Design the middle bone of an artificial middle finger, five a year. Take y along it from its near joint, and z toward the pad. At y = 0 it turns 90° on a 3 mm pin in a neighbour's fork, whose slot is 9.5 mm wide and whose cheeks have 7 mm radius. That fork also carries a 2.5 mm pin at 4.5 mm radius, 10° behind the y axis, which must pass as the joint bends. A 1.2 mm steel link bends this bone by a 2.5 × 8 mm pin at 4.2 mm radius, 65° toward the pad, with about 60 N at 3 N on the fingertip, up to about 180 N while the finger's servo holds a grip, and up to about 560 N in the moment of its stall. At y = 26 the fingertip's tongue, 9 mm wide with 7 mm radius, turns 79° on a 3 × 18 mm pin. A second 1.2 mm link runs through the bone from the fork's 2.5 mm pin to that tongue. A soft sleeve with a bore of 23 × 18.5 mm near and 22 × 17.5 mm far covers everything.

Two joints, a passing pin and a link must share 26 mm of finger. The near end is a 9 mm tongue with a 3.1 mm running bore. Round it lies an arc slot 3 mm wide, through which the neighbour's pin sweeps; 1 mm of rim remains outside it and about 1.4 mm inside.

The driving link's pin is pressed into a 2.45 mm seat on both sides of a 1.7 mm slot. There 60 N / (2.5 × 6.3 mm²) is under 4 MPa, the 180 N of a held grip give about 11 MPa, and the 560 N of a stall about 36 MPa. Sintered PA12 yields at about 45 MPa, so the seat holds, but a stall leaves it little to spare. The same slot runs the whole length for the second link.

The far end is a fork with a 9.5 mm slot and 2.95 mm seats, so its pin is tight in the cheeks and turns only in the tongue. The end faces are square at the back, where they stop the joints straight. Toward the pad they slant by 47° and 43°, half of each bend with a little over.

These inner slots can't be cleared of supports, so the bone is sintered in PA12. The bores are reamed, since powder-printed holes are too rough for a press fit.

The part in build123d (millimetres):

```python
"""Middle intermediate."""

import math
from bisect import bisect
from itertools import accumulate
from build123d import *

FAR = 120  # reach of a cutter that goes through everything
FIT = 0.2  # play a side where one print sits in another
MERGE = 1  # a feature reaches so far into the one that carries it
LEAD_IN = 0.4  # chamfer at the mouth of a bore
SIDE_FULLNESS = 2.4  # of every lofted section: 2 is an ellipse
FLUTE_AT, FLUTE_WIDTH = -0.6, 0.2  # as parts of the half width
CORD_D = 0.8
SKIN, STRETCH = 1, 0.2  # wall of the soft covers, and how far they are drawn into what they grip
DIGITS = {
    "Thumb": ((-25, -29, 31), (-42.5, 48, -120), (58, 39, 26), ((21, 23), (25.5, 26), (25, 26), (21, 19))),
    "Index": ((-24.3, -87.5, 19), (0.5, 3, 10), (36, 23, 22), ((23, 20.5), (25, 20.5), (23, 19.5), (20, 17.5))),
    "Middle": ((-0.7, -91, 19), (2, 3, 0), (41, 26, 30), ((22.5, 20.5), (25, 20.5), (24, 19.5), (20.5, 17.5))),
    "Ring": ((20.3, -85, 19), (7.5, 3, -4), (39, 25, 30), ((20.5, 20.5), (24, 20.5), (24, 19.5), (20.5, 17.5))),
    "Little": ((41.8, -79, 19), (10.5, 3, -6), (32, 21, 28), ((22, 20), (23.5, 20), (21.5, 19), (18, 16.5)))}
FINGERS = list(DIGITS)[1:]
FINGER = {"range": 90, "pose": 0, "hinges": (8, 7, 7), "reliefs": (46, 47, 43), "heel": 11.5, "lever": 7.5, "groove": -2.6, "anchor": (10.5, -45),
          "cranks": ((4.8, 6, 4.2, 65), (4.5, 10, 4.7, 65))}
THUMB = {"range": 60, "pose": 0.2, "hinges": (9, 9, 9), "reliefs": (31, 34, 47), "heel": 13.5, "lever": 9, "groove": 2.6, "anchor": (11.5, 35),
         "cranks": ((6.3, 7, 4.2, 77), (6.5, 11, 4.2, 74))}
HEEL_FULLNESS, CHEEK_EDGE = 6, 1  # of the section at a heel; the chamfer round a root fork's cheeks
WAIST = 0.6
CREASE = 0.9
CREASE_HALF = 3.5
SLEEVE_START = 6
SEGMENT_STEP = 2.2
CUFF_END = 12
WEB_TAB = (12, 10.5)
PIVOT_D = 3
PIN_D = 2.5
PIN_LENGTH = 18
SHORT_PIN = 8
PIN_PRESS, PIN_RUN, PIN_PASS = 0.05, 0.1, 0.5  # a reamed seat is so much under its pin; a running bore, and a slot through a tongue, so much over it
PIN_VENT, ANCHOR_SHIFT = 1.5, 2  # the hole to push out the cords' pin; its middle lies so far toward their groove
TONGUE, HINGE_GAP, RIM_GAP = 9, 0.25, 0.4  # width; play beside it, and round the rim of any hinge, which prints rougher
LINK_EYE = 5
LINK_WIDTH = 3
LINK_SLOT = 1.7
CORD_SLIT, DRUM_RIM = 1.6, 1  # width of the cords' groove; its rim stands so far over their middle
KNUCKLE_WIDTH = 18


def contour(row, mid=None, count=24):
    """The closed outline of a row, square to y; it is widest at the height mid."""
    y, x0, x1, z0, z1, above, below, flute = row
    mid, fine = (z0 + z1) / 2 if mid is None else mid, []
    for k in range(481):
        across, up = math.sin(k * math.pi / 240), -math.cos(k * math.pi / 240)
        u = math.copysign(round(abs(across), 12) ** (2 / (above if up > 0 else below)), across)
        z = mid + (z1 - mid if up > 0 else z0 - mid) * round(abs(up), 12) ** (2 / SIDE_FULLNESS)
        dent = flute * math.exp(-(((u - FLUTE_AT) / FLUTE_WIDTH) ** 2)) * min(max(3 * up, 0), 1)
        fine.append(Vector((x0 + x1) / 2 + (x1 - x0) / 2 * u, y, z - dent))
    run = [0, *accumulate((b - a).length for a, b in zip(fine, fine[1:]))]
    spots = [(bisect(run, s := run[-1] * ((k + count // 12) % count) / count) - 1, s) for k in range(count)]
    points = [fine[i] + (fine[i + 1] - fine[i]) * ((s - run[i]) / (run[i + 1] - run[i])) for i, s in spots]
    return Wire([Edge.make_spline(points, periodic=True, parameters=list(range(count + 1)))])


def even(rows, step):
    """Rows at even steps, on curves that pass through the given ones and never overshoot them."""
    gaps = [math.hypot(b[0] - a[0], max(abs(v - u) for u, v in zip(a[1:5], b[1:5]))) for a, b in zip(rows, rows[1:])]
    rates = [[(v - u) / h for u, v in zip(a, b)] for a, b, h in zip(rows, rows[1:], gaps)]
    slopes = [rates[0], *([2 * p * q / (p + q) if p * q > 0 else 0 for p, q in zip(a, b)] for a, b in zip(rates, rates[1:])), rates[-1]]
    ends, count, out = [0, *accumulate(gaps)], round(sum(gaps) / step), []
    for i in range(count + 1):
        k = min(bisect(ends, s := i * ends[-1] / count) - 1, len(gaps) - 1)
        t, h = (s - ends[k]) / gaps[k], gaps[k]
        out.append([(1 + 2 * t) * (1 - t) ** 2 * a + t * (1 - t) ** 2 * h * p + t * t * (3 - 2 * t) * b + t * t * (t - 1) * h * q
                    for a, b, p, q in zip(rows[k], rows[k + 1], slopes[k], slopes[k + 1])])
    return out


def inset(rows, wall, past=(0, 0)):
    """The rows of the room behind a wall; it runs so far past the first and the last row."""
    out = []
    for k, row in enumerate(rows):
        a, b = rows[max(k - 1, 0)], rows[min(k + 1, len(rows) - 1)]
        sides = [row[i] + wall * math.hypot(1, (b[i] - a[i]) / (b[0] - a[0])) * (1 if i % 2 else -1) for i in range(1, 5)]
        out.append((row[0] - past[0] * (k == 0) + past[1] * (k == len(rows) - 1), *sides, *row[5:]))
    return out


def lofted(rows, step, mid=None, count=24):
    return Solid.make_loft([contour(row, mid, count) for row in even(rows, step)])


def block(xs, ys, zs):
    """A box between two values on each axis."""
    return Solid.make_box(*(abs(b - a) for a, b in (xs, ys, zs)), Plane((min(xs), min(ys), min(zs))))


def prism(points, plane, half):
    """A polygon on that plane, extruded so far to each side."""
    face = Face(Wire.make_polygon([plane.from_local_coords(p) - plane.z_dir * half for p in points]))
    return Solid.extrude(face, plane.z_dir * 2 * half)


def turned(profile):
    """The solid of revolution about z of a profile of (radius, z)."""
    return Solid.revolve(Face(Wire.make_polygon([(r, 0, z) for r, z in profile])), 360, Axis.Z)


def bore(d, start, end, lead=LEAD_IN, beyond=0.5):
    """Cutter for a hole from start to end with a lead-in at each mouth."""
    start, end = Vector(start), Vector(end)
    r, length = d / 2, (end - start).length
    profile = [(0, -beyond), (r + lead, -beyond), (r + lead, 0), (r, lead), (r, length - lead), (r + lead, length), (r + lead, length + beyond), (0, length + beyond)]
    return Plane(start, z_dir=end - start).location * turned(profile)


def kind(digit):
    return THUMB if digit == "Thumb" else FINGER


def polar(radius, angle):
    """A point of a digit's middle plane, so many degrees from its length toward its pad."""
    return Vector(0, radius, 0).rotate(Axis.X, angle)


def crank_pins(digit, k):
    """The pins of link k: in the fork of joint k, and in the tongue of the next joint."""
    fork, back, tongue, pad = kind(digit)["cranks"][k]
    return polar(fork, -back), polar(tongue, pad)


def anchor(digit):
    return polar(*kind(digit)["anchor"]) + Vector(math.copysign(ANCHOR_SHIFT, kind(digit)["groove"]), 0, 0)


def digit_row(y, size, less=0, crease=0, rise=0):
    width, thick = size
    return (y, less - width / 2, width / 2 - less, rise + less / 2 - thick / 2, rise + thick / 2 - less / 2 - crease, SIDE_FULLNESS, SIDE_FULLNESS, 0)


def heeled(digit, row):
    """The same row at a root, where the back is deeper and squarer."""
    y, x0, x1, _, z1, above, _, flute = row
    return (y, x0, x1, STRETCH - SKIN - kind(digit)["heel"], z1, above, HEEL_FULLNESS, flute)


def between(a, b):
    return (a[0] + b[0]) / 2, (a[1] + b[1]) / 2


def hinge_relief(side, angle):
    """All that lies beyond a segment's end face: square at the back, where it stops the joint, and slanted toward the pad."""
    reach = FAR / 4
    slant = reach * math.tan(math.radians(angle))
    return prism([(0, -reach), (0, 0), (-side * slant, reach), (side * reach, reach), (side * reach, -reach)], Plane.YZ, reach)


def hinge_disc(radius, width, edge=0):
    corner = [(radius - edge, width / 2), (radius, width / 2 - edge)] if edge else [(radius, width / 2)]
    return Rot(0, 90, 0) * turned([(0, width / 2), *corner, *[(r, -z) for r, z in corner[::-1]], (0, -width / 2)])


def tongue_radius(digit, k):
    return kind(digit)["hinges"][k] if k else kind(digit)["lever"] + DRUM_RIM


def anchor_seat(digit):
    """Cutter for the cords' pin, which is pressed in from +x against a shoulder."""
    r, vent, end = (PIN_D - PIN_PRESS) / 2, PIN_VENT / 2, SHORT_PIN / 2
    cone = (r - vent) * math.tan(math.radians(31))  # of the drill's point
    return Pos(anchor(digit)) * Rot(0, 90, 0) * turned([(0, FAR / 4), (r, FAR / 4), (r, -end), (vent, -end - cone), (vent, -FAR / 4), (0, -FAR / 4)])


def fork_pins(digit, k):
    """Place and diameter of the joint's pin, and of the next link's."""
    return [(Vector(), PIVOT_D)] + ([(crank_pins(digit, k)[0], PIN_D)] if k < 2 else [])


def fork_cutter(digit, k):
    """Leaves two round cheeks on what lies at -y, and a floor under a root's drum. The pins' seats go right through, so that a punch drives them out."""
    slot, rim, radius = TONGUE + 2 * HINGE_GAP, tongue_radius(digit, k) + RIM_GAP, kind(digit)["hinges"][k]
    with BuildPart() as cutter:
        add(hinge_relief(1, kind(digit)["reliefs"][k]))
        add(hinge_disc(radius, FAR) if k else hinge_disc(radius, KNUCKLE_WIDTH, CHEEK_EDGE), mode=Mode.SUBTRACT)
        add(hinge_disc(rim, slot) if k else block((-slot / 2, slot / 2), (-rim, rim), (-rim, FAR / 4)))
        for point, d in fork_pins(digit, k):
            add(Pos(point) * hinge_disc((d - PIN_PRESS) / 2, FAR / 2))
    return cutter.part


def tongue_cutter(digit, k):
    """Leaves a round tongue on what lies at +y, slit for the links. The fork's link pin passes it in an arc."""
    radius, relief = kind(digit)["hinges"][k], kind(digit)["reliefs"][k]
    with BuildPart() as cutter:
        add(hinge_relief(-1, relief))
        add(hinge_disc(tongue_radius(digit, k), TONGUE, LEAD_IN), mode=Mode.SUBTRACT)
        for side in (-1, 1):
            add(Pos(side * (TONGUE + PIN_LENGTH) / 2, 0, 0) * hinge_disc(radius + RIM_GAP, PIN_LENGTH))
        add(hinge_disc(tongue_radius(digit, k) + RIM_GAP, LINK_SLOT))
        add(bore(PIVOT_D + PIN_RUN, (-TONGUE / 2, 0, 0), (TONGUE / 2, 0, 0), LEAD_IN / 2))
        if k:
            point = crank_pins(digit, k - 1)[1]
            add(bore(PIN_D - PIN_PRESS, point - Vector(TONGUE / 2, 0, 0), point + Vector(TONGUE / 2, 0, 0), LEAD_IN / 2))
        if k < 2:
            crank, back, _, _ = kind(digit)["cranks"][k]
            with BuildSketch(Plane.YZ):
                with BuildLine() as middle:
                    CenterArc((0, 0), crank, -back, -2 * relief)
                SlotArc(middle.edge(), PIN_D + PIN_PASS)
            extrude(amount=TONGUE / 2 + HINGE_GAP, both=True)
    return cutter.part


def cord_slit(digit):
    """Cutter for the drum's groove; it opens the segment to pad and back, so that the cords' eyes can be laid round their pin."""
    with BuildPart() as slit:
        add(block((-CORD_SLIT / 2, CORD_SLIT / 2), (-FAR / 4, anchor(digit).Y + PIN_D + CORD_D), (-FAR / 4, FAR / 4)))
        add(hinge_disc(kind(digit)["lever"] - CORD_D / 2, FAR), mode=Mode.SUBTRACT)
    return Pos(kind(digit)["groove"], 0, 0) * slit.part


WEB_Z = STRETCH - SKIN - FINGER["heel"]  # the back of a finger sleeve's cuff


def web_pad(start, end):
    """A flat under a knuckle or a heel, level with the cuff, on which the web lies."""
    with BuildPart() as pad:
        add(block((-WEB_TAB[0] / 2, WEB_TAB[0] / 2), (start, end), (WEB_Z, MERGE - FINGER["heel"])))
        chamfer(pad.faces().sort_by(Axis.Z)[0].edges().filter_by(Axis.X), LEAD_IN)
    return pad.part


digit = "Middle"
k = 1

_, _, lengths, sizes = DIGITS[digit]
length, (near, far, after), (radius, next_radius) = lengths[k], sizes[k:k + 3], kind(digit)["hinges"][k:k + 2]
fork, _, tongue, _ = kind(digit)["cranks"][k]
root = [digit_row(-radius - MERGE, near, 0, CREASE), digit_row(CREASE_HALF, near, WAIST / 4, CREASE), digit_row(2 * CREASE_HALF, near, WAIST)]
ahead = root + [digit_row(length / 2, between(near, far), WAIST)] if k else [heeled(digit, row) for row in (*root[:2], digit_row(CUFF_END, near, WAIST / 4))]
rows = [*ahead, digit_row(length - 2 * CREASE_HALF, far, WAIST),
        digit_row(length - CREASE_HALF, far, WAIST / 4, CREASE), digit_row(length + next_radius + MERGE, between(far, after), WAIST, CREASE)]
with BuildPart() as segment:
    add(lofted(inset(rows, SKIN - STRETCH), SEGMENT_STEP))
    add(tongue_cutter(digit, k), mode=Mode.SUBTRACT)
    with Locations((0, length, 0)):
        add(fork_cutter(digit, k + 1), mode=Mode.SUBTRACT)
    add(block((-LINK_SLOT / 2, LINK_SLOT / 2), (0, length), (-fork - LINK_WIDTH / 2, tongue + LINK_EYE / 2)), mode=Mode.SUBTRACT)
    if k == 0:
        if digit in FINGERS:
            add(web_pad(0, SLEEVE_START - FIT))
        add(cord_slit(digit), mode=Mode.SUBTRACT)
        add(anchor_seat(digit), mode=Mode.SUBTRACT)

result = segment.part
```
